A sheathed line, 16 mm thick, is pulled out of a tube on a robot's forearm and drawn back by a spring, thousands of times a day. It leaves toward any side, up to square to the tube. Design the mouth that it runs over.

The aluminium tube is 78 mm outside and 72 inside. It has three 5.5 mm holes, 120° apart, 12 mm from its end, for M5 screws. Measured from that end, the mouth may reach 35 mm into the tube; further in, a sliding collar needs the room. Outside, only the line is near.

The spring pulls with up to 208 N, and the line must not see much more than 300. It may not be bent tighter than three times its thickness. The sheath must not wear through. Oil mist and dust; 400 a year.

The line slides under load, so the mouth must be slippery, smooth and generously curved. I turn it from black acetal rod. At a friction of about 0.2, a square turn raises 208 N to 208 × e^(0.2 × 1.57) = 285 N, under the limit.

The throat is 20 mm, which leaves the 16 mm line free. From there the bore flares on a 40 mm radius to about 100 mm at the front. The line's own centre then bends on 48 mm, exactly three times its thickness, whichever way it leaves.

That flare sets the flange: 108 mm across and 24 long, with its outer edge rounded by 3 mm. Behind it a spigot of 71.7 goes 24 mm into the tube, well short of the collar's room, and the flange bears on the tube's end.

Three M5 threads in the spigot meet the tube's holes. They are 18 deep from the tube's surface, because plastic threads need length, and still stay clear of the throat.

CAD program (CadQuery, mm):

```python
"""Front ring. z runs out along the tube, whose end is at z = 1064."""

import cadquery as cq

TUBE_PLAY = 0.3
PITCH = {5: 0.8}

FRONT_TUBE = (78, 593, 1064)
TUBE_WALL = 3
THROAT_Z, OUTLET, THROAT_D, FLARE_R = 1040, 1088, 20, 40

spigot_r = (FRONT_TUBE[0] - 2 * TUBE_WALL - TUBE_PLAY) / 2
rim_r, rim_fillet = 108 / 2, 3
throat_r = THROAT_D / 2

ring = (
    cq.Workplane("XZ")
    .moveTo(throat_r + 2, THROAT_Z)
    .lineTo(spigot_r - 1, THROAT_Z)
    .lineTo(spigot_r, THROAT_Z + 1)
    .lineTo(spigot_r, FRONT_TUBE[2])
    .lineTo(rim_r, FRONT_TUBE[2])
    .lineTo(rim_r, OUTLET - rim_fillet)
    .tangentArcPoint((rim_r - rim_fillet, OUTLET), relative=False)
    .lineTo(throat_r + FLARE_R, OUTLET)
    .tangentArcPoint((throat_r, OUTLET - FLARE_R), relative=False)
    .lineTo(throat_r, THROAT_Z + 2)
    .close()
    .revolve(360, (0, 0), (0, 1))
)

# of the three screws
thread, depth = 5, 18
core = round(thread - PITCH[thread], 1)  # the drill that goes ahead of the tap
deep = depth + 3 * PITCH[thread]
mouth = FRONT_TUBE[0] / 2
screw = (
    cq.Workplane("XY", origin=(0, 0, THROAT_Z + 12))
    .polyline([
        (mouth, 0),
        (mouth, thread / 2),
        (mouth - depth, thread / 2),
        (mouth - depth, core / 2),
        (mouth - deep, core / 2),
        (mouth - deep - 0.3 * core, 0),
    ])
    .close()
    .revolve(360, (0, 0), (1, 0))
)
for angle in (60, 180, 300):
    ring = ring.cut(screw.rotate((0, 0, 0), (0, 0, 1), angle))

result = ring
```
